- Floor panel between the side beams of a robot track. A cable chain runs along it in a trough.
- Datum: centre line (x = 0), middle of a 2,000 mm bay (y = 0).
- It rests on 100 mm wide cross tubes at y = 0 and ±1,000. Those at ±1,000 are shared with the next panels. M6 threads in the tubes: x = ±188, y = ±25 and ±975.
- The beams' inner faces are at x = ±278. A 6 mm cable runs along the right one, level with the panel. Its clips at y = ±500 reach 13 mm in from the beam.
- Two trough walls of folded sheet, 95 mm high, run the full length. Their M6 screws come from above at x = -108 and 148, y = ±300 and ±900. Nobody can reach below.
- Chain and cables weigh up to 150 N a metre.
- It goes in from above, tilted, past a bar on the left beam. The bar reaches 50 mm in from the beam, and its underside is 43 mm above the tubes.
- Spatter and dust. 80 a year.

The screws of the trough walls can only be turned from above, so the deck must hold its own nuts. Eight 8.75 mm holes take self-clinching M6 nuts, pressed in before the panel goes into the bed. Eight 7 mm holes take the screws into the cross tubes.

The panel is flat S235 sheet, 3 mm, laser cut and powder coated. Alone it would sag about 5 mm between the tubes under the chain. The trough walls, screwed on along their length, act as upright ribs and take that load, so folded edges are not needed. Flat edges also make it easier to tilt the panel in.

It is 524 mm wide, which leaves 16 mm to each beam for tilting and for the cable on the right. The cable's clips take 13 mm of that, so 3 mm stays free beside them. At 1,998 mm long it leaves a 2 mm seam to its neighbours.

CAD program (FreeCAD, mm):

```python
"""Deck."""

import FreeCAD as App
import Part
from FreeCAD import Vector

LENGTH = 16000
SEAM = 2  # gap between sheet pieces
END_SECTION = 5680
SHEET_HOLE = 7  # clearance for M6
CLINCH_HOLE = 8.75
FOOT_FIRST, FOOT_PITCH = 350, 1000
END_FEET = list(range(FOOT_FIRST, END_SECTION, FOOT_PITCH))
FEET = sorted([*END_FEET, *(LENGTH // 2 + k * FOOT_PITCH for k in range(-2, 3)), *(LENGTH - y for y in END_FEET)])
DECK_T = 3
DECK_HALF = 262
DECK_START = 296
DECK_ENDS = [DECK_START, *FEET[1:6:2], *FEET[6:11:2], *FEET[11::2], LENGTH - DECK_START]  # a short deck is the hatch over each splice
DECK_SCREW_X, DECK_SCREW_Y = 188, 25
TROUGH_X, TROUGH_HALF, TROUGH_START, TROUGH_END = 20, 105, 970, 15680
WALL_SCREW_X = 23
WALL_SCREW_END = 100
WALL_SCREW_MID = 300
WALL_ENDS = [TROUGH_START, *DECK_ENDS[1:-1], TROUGH_END]
SIDES = (1, -1)


def spans(ends):
    return list(zip(ends, ends[1:]))


def grid(across, along, at=(0, 0)):
    return [(at[0] + i * across / 2, at[1] + j * along / 2) for i in SIDES for j in SIDES]


def wall_screws(length):
    end = length / 2 - WALL_SCREW_END
    return [-end, end] if length < 1.5 * FOOT_PITCH else [-end, -WALL_SCREW_MID, WALL_SCREW_MID, end]


DECK_SCREWS = [p for y in FEET for p in grid(2 * DECK_SCREW_X, 2 * DECK_SCREW_Y, (0, y))]
WALL_SCREWS = [(TROUGH_X + s * (TROUGH_HALF + WALL_SCREW_X), (a + b) / 2 + y) for a, b in spans(WALL_ENDS) for y in wall_screws(b - a) for s in SIDES]

DECK_SPANS = spans(DECK_ENDS)
start, end = DECK_SPANS[7]
middle = (start + end) / 2
length = end - start - SEAM

sheet = Part.makeBox(2 * DECK_HALF, length, DECK_T, Vector(-DECK_HALF, -length / 2, 0))
corners = [e for e in sheet.Edges if e.BoundBox.ZLength > DECK_T / 2]
sheet = sheet.makeFillet(DECK_T, corners)

# The clearance holes and the clinch nuts' holes of the deck between two stations.
holes = [
    Part.makeCylinder(d / 2, DECK_T + 2, Vector(x, y - middle, -1))
    for places, d in ((DECK_SCREWS, SHEET_HOLE), (WALL_SCREWS, CLINCH_HOLE))
    for x, y in places
    if start < y < end
]

result = sheet.cut(holes)
Part.show(result)
```
